This is the right-hand track frame of a 5 t rubber-tracked base; 30 a year, for mud and frost. F is mm forward of the middle roller, Z mm above ground.

- Deck underside: Z 262. Rear plate: F -600.
- Five rollers, 100 long, 118 diameter: F 0, ±236.25, ±472.5; Z 112.
- Upper roller, 70 long, 85.5 diameter: F -157.5, Z 277.
- Idler axle: Z 186.4, sliding from F 722.5 to 812.5, with 50 mm bushes through both sides; guides inside the beam carry its weight. The wheel is 306 diameter; its flange is 160 diameter, within 28.5 of centre; its hub is 110 diameter, 100 long.
- The track's inner path is 136 from that axle; its horns are 86 wide.
- The tensioner inside pushes rearward with 99 kN on a crossbar 154 wide, 40 high and 60 long: Z 217.4, front face F -35.5.
- Its grease valve, F 14.5, is worked from outboard with a 19 socket. Two M6 screws, F 48.5 and -19.5, hold a cover over it.
- A keeper screw in the crossbar is reached through the roof: F -49.5.
- Grease nipples M10 x 1 for the idler's guides, one in each side: F 649, Z 242.
- The idler may carry 29 kN upward.
- Two ribs, 35 high and 20 thick, are welded lengthwise onto the roof, 65 either side of its middle: F 600 to 820.

The frame must house a tensioner and resist twist, so I start from a 160 x 120 x 6 S355 hollow section, sawn to length and milled.

Five 104 x 126 windows in the floor admit the rollers. The idler disc runs in 64 mm notches in roof and floor. Its hub reaches below the floor, so the notch there widens to 106 mm, and the roof's front opens to 96 mm for the horns. Large corner radii, 30 and 50 mm, end the main notches. Where the hub notch ends, 29 kN at the forward axle gives 5.6 kNm and about 99 MPa in the tube alone, with both notches counted at full width. The weak place is above the axle slots: there each wall and its strip of roof carry 14.5 kN on a 90 mm arm, 1.3 kNm and about 390 MPa, which is over the steel's 355. The welded ribs bring that down to about 137 MPa, so the nose must not be loaded without them.

The axle slots are 140 x 55 mm. Their ends stop the 50 mm bushes, while 5 mm of spare height keeps the long edges unloaded. The crossbar reaches 3 mm into each wall: 49.5 kN on 3 x 40 mm is 412 MPa, so its end welds must share the load. A 48 x 44 mm opening in the outer wall reaches the valve. The nose is an arc of 134 mm radius about the rearmost axle position, inside the track's path.

The part in build123d (millimetres):

```python
"""Right beam. x = 0 is the tube's middle and outboard is -x; y runs rearward from the middle roller (y = -F); z = 0 is the tube's middle, Z 202."""

import functools
import math
from build123d import *

PITCH = 52.5
LINKS = 78
TEETH = 18
TREAD_H = 36
PITCH_R = TEETH * PITCH / (2 * math.pi)
CENTRES = (LINKS - TEETH) * PITCH / 2
AXLE_Z = PITCH_R + TREAD_H
IDLER_Y = -CENTRES / 2
DECK_L = 1190
DECK_T = 8
DECK_Y = 5
DECK_TOP = 270
DECK_REAR = DECK_Y + DECK_L / 2
DECK_UNDER = DECK_TOP - DECK_T
BEAM_W, BEAM_H, BEAM_WALL, BEAM_R = 160, 120, 6, 12  # EN 10219 hollow section
BEAM_Z = DECK_UNDER - BEAM_H / 2
WELD_GAP = 1  # half the gap ahead of the thrust block in its slots
ROLLERS, ROLLER_PITCH = 5, 4.5 * PITCH
ROLLER_YS = [(k - ROLLERS // 2) * ROLLER_PITCH for k in range(ROLLERS)]
UPPER_Y = 3 * PITCH
ROLLER_WINDOW, UPPER_WINDOW, WINDOW_CORNER = (104, 126), (74, 96), 10
TRAVEL_OUT, TRAVEL_IN, RECOIL = 25, 65, 55
NOSE_Y, NOSE_R = IDLER_Y + TRAVEL_IN, 134  # the beam ends in an arc about the slackened idler, inside the track's path
BEAM_NOSE = NOSE_Y - NOSE_R
NOTCH_W, NOTCH_END, NOTCH_R, HUB_NOTCH_W, HUB_NOTCH_END, HUB_NOTCH_R = 64, -565, 30, 106, -620, 50
HORN_NOTCH_W, HORN_NOTCH_END = 96, -795  # the track's horns pass through the roof here when the idler is back
ARM_L = 165
BUSH_D = 50
BUSH_PLAY = 5
CROSSHEAD_T = 30
IDLER_GUIDE_H = 12
GUIDE_SHIM_T = 2
IDLER_GUIDE_Z = DECK_UNDER - BEAM_WALL - GUIDE_SHIM_T - IDLER_GUIDE_H
NIPPLE_Y = -649
NIPPLE_Z = IDLER_GUIDE_Z
SPRING_RISE = 31
SPRING_Z = AXLE_Z + SPRING_RISE
SPRING_BODY = 240
SPRING_L = SPRING_BODY + RECOIL
YOKE_T = 30
SPRING_Y = IDLER_Y + ARM_L + CROSSHEAD_T
YOKE_Y = SPRING_Y + SPRING_L
PLUNGER_FLATS_L = 28
BARREL_Y = YOKE_Y + YOKE_T + PLUNGER_FLATS_L + 5 + TRAVEL_IN
BARREL_L = 175
BARREL_TAIL_L = 30
KEEPER_AT = 14
VALVE_AT = 155
THRUST_Y = BARREL_Y + BARREL_L + BARREL_TAIL_L
THRUST_H = 40
THRUST_T = 60
THRUST_CORNER = 3
ACCESS_Y, ACCESS_L, ACCESS_H = BARREL_Y + VALVE_AT, 48, 44  # for the grease gun and a 19 socket
KEEPER_Y, KEEPER_ACCESS_D = THRUST_Y + KEEPER_AT, 14
COVER_HOLES = 68
WHEEL_NOTCH = (0, BEAM_NOSE, NOTCH_W, 2 * (NOTCH_END - BEAM_NOSE), NOTCH_R)
HUB_NOTCH = (0, BEAM_NOSE, HUB_NOTCH_W, 2 * (HUB_NOTCH_END - BEAM_NOSE), HUB_NOTCH_R)
HORN_NOTCH = (0, BEAM_NOSE, HORN_NOTCH_W, 2 * (HORN_NOTCH_END - BEAM_NOSE), WINDOW_CORNER)
TOP_OPENINGS = [WHEEL_NOTCH, HORN_NOTCH, (0, UPPER_Y, *UPPER_WINDOW, WINDOW_CORNER)]
BOTTOM_OPENINGS = [WHEEL_NOTCH, HUB_NOTCH, *[(0, y, *ROLLER_WINDOW, WINDOW_CORNER) for y in ROLLER_YS]]
INNER_OPENINGS = [(AXLE_Z - BEAM_Z, IDLER_Y + (TRAVEL_IN - TRAVEL_OUT) / 2, BUSH_D + BUSH_PLAY, BUSH_D + TRAVEL_IN + TRAVEL_OUT, BUSH_D / 2),
                  (SPRING_Z - BEAM_Z, THRUST_Y + THRUST_T / 2 - WELD_GAP, THRUST_H + 2 * THRUST_CORNER, THRUST_T + 2 * WELD_GAP, THRUST_CORNER)]
OUTER_OPENINGS = [*INNER_OPENINGS, (SPRING_Z - BEAM_Z, ACCESS_Y, ACCESS_H, ACCESS_L, WINDOW_CORNER)]
COVER_SCREW_YS = [ACCESS_Y + way * COVER_HOLES / 2 for way in (-1, 1)]


@functools.cache
def make_left_beam():
    top, outer = Plane.XY.offset(BEAM_H / 2), Plane(origin=(BEAM_W / 2, 0, 0), x_dir=(0, 0, 1), z_dir=(-1, 0, 0))
    with BuildPart() as beam:
        with BuildSketch(Plane.XZ.offset(1 - BEAM_NOSE)):
            RectangleRounded(BEAM_W, BEAM_H, BEAM_R)
            RectangleRounded(BEAM_W - 2 * BEAM_WALL, BEAM_H - 2 * BEAM_WALL, BEAM_R - BEAM_WALL, mode=Mode.SUBTRACT)
        extrude(amount=BEAM_NOSE - 1 - DECK_REAR)
        with BuildSketch(Plane.YZ), Locations((NOSE_Y, AXLE_Z - BEAM_Z)):
            Rectangle(2 * NOSE_R, 2 * BEAM_H, align=(Align.MAX, Align.CENTER))
            Circle(NOSE_R, mode=Mode.SUBTRACT)
        extrude(amount=BEAM_W, both=True, mode=Mode.SUBTRACT)
        for wall, openings in ((top, TOP_OPENINGS), (top.offset(-BEAM_H), BOTTOM_OPENINGS), (outer, OUTER_OPENINGS), (outer.offset(BEAM_W), INNER_OPENINGS)):
            with BuildSketch(wall):
                for across, along, wide, long, corner in openings:
                    with Locations((across, along)):
                        RectangleRounded(wide, long, corner)
            extrude(amount=BEAM_R, both=True, mode=Mode.SUBTRACT)
        with Locations(*[(BEAM_W / 2, y, SPRING_Z - BEAM_Z) for y in COVER_SCREW_YS]):
            Cylinder(6 / 2, 2 * BEAM_R, rotation=(0, 90, 0), mode=Mode.SUBTRACT)  # M6
        with Locations((0, NIPPLE_Y, NIPPLE_Z - BEAM_Z)):
            Cylinder(10 / 2, 2 * BEAM_W, rotation=(0, 90, 0), mode=Mode.SUBTRACT)  # M10 x 1, in both walls
        with Locations((0, KEEPER_Y, BEAM_H / 2)):
            Cylinder(KEEPER_ACCESS_D / 2, 2 * BEAM_R, mode=Mode.SUBTRACT)  # for the keeper screw and its key
    return beam.part


with BuildPart() as beam:
    mirror(make_left_beam(), about=Plane.YZ)

result = beam.part
```
